- Spaces a swinging arm's hub from its shaft bearing.
- The shaft measures 34.925 mm.
- Gap to fill: 93.6 mm, from the end of the bearing's inner ring to the hub's face.
- The inner ring is 47 mm across at that end; the housing around it stands still.
- The hub is 69.85 mm across, with a 35 mm bore, a 1 mm chamfer and an open keyway, 10 mm wide and reaching 20.8 mm from the axis.
- It turns with the shaft through 90 degrees. Sideways force from the gripping end is at most 1.2 kN, acting 807 mm out from the shaft; a bar ties the two arms together, at the nearest 88 mm out.
- It must slide on by hand over the shaft's keyed end, before the key goes in.
- Indoor use, unpainted shaft; 20 needed a year.

Length and bore follow from the gap and the shaft: 93.6 mm long, and bored 35.4 mm so that it slides on by hand with almost 0.5 mm of play. It only takes end thrust, so it needs no closer fit.

The outside is 44.45 mm. That stays inside the 47 mm inner ring, so the sleeve can't rub on the standing housing. Allowing for the chamfers, it bears on the hub from 37 to 43.45 mm diameter, about 408 mm², less 25 mm² for the hub's keyway: 383 mm². The sideways force levers the arm over its tie bar, so the thrust at the hub can exceed 1.2 kN. If one arm took it all and its hub tipped freely, it would be 1,200 × (807 − 88) / 88 = 9,800 N, which presses with 9,800 / 383 = 26 MPa. Tipping crowds that to one side, but S235 yields only at 235 MPa, so it is ample.

It is bored from tube, faced to length and blackened, since paint on the end faces would upset the spacing. Chamfers of 0.5 mm at all four edges help it over the keyway and keep burrs off the faces.

CAD program (CadQuery, mm):

```python
"""Sleeve."""

import cadquery as cq

LEAD_IN = 0.5
INSERT_LONG = 25.4
PILLOW_Y = 546
HUB_Y = 665
SLEEVE_D = 44.45
SLEEVE_BORE = 35.4
SLEEVE_L = HUB_Y - PILLOW_Y - INSERT_LONG

result = (
    cq.Workplane("XY")
    .circle(SLEEVE_D / 2)
    .circle(SLEEVE_BORE / 2)
    .extrude(SLEEVE_L)
    .faces("<Z or >Z")
    .edges()
    .chamfer(LEAD_IN)
)
```
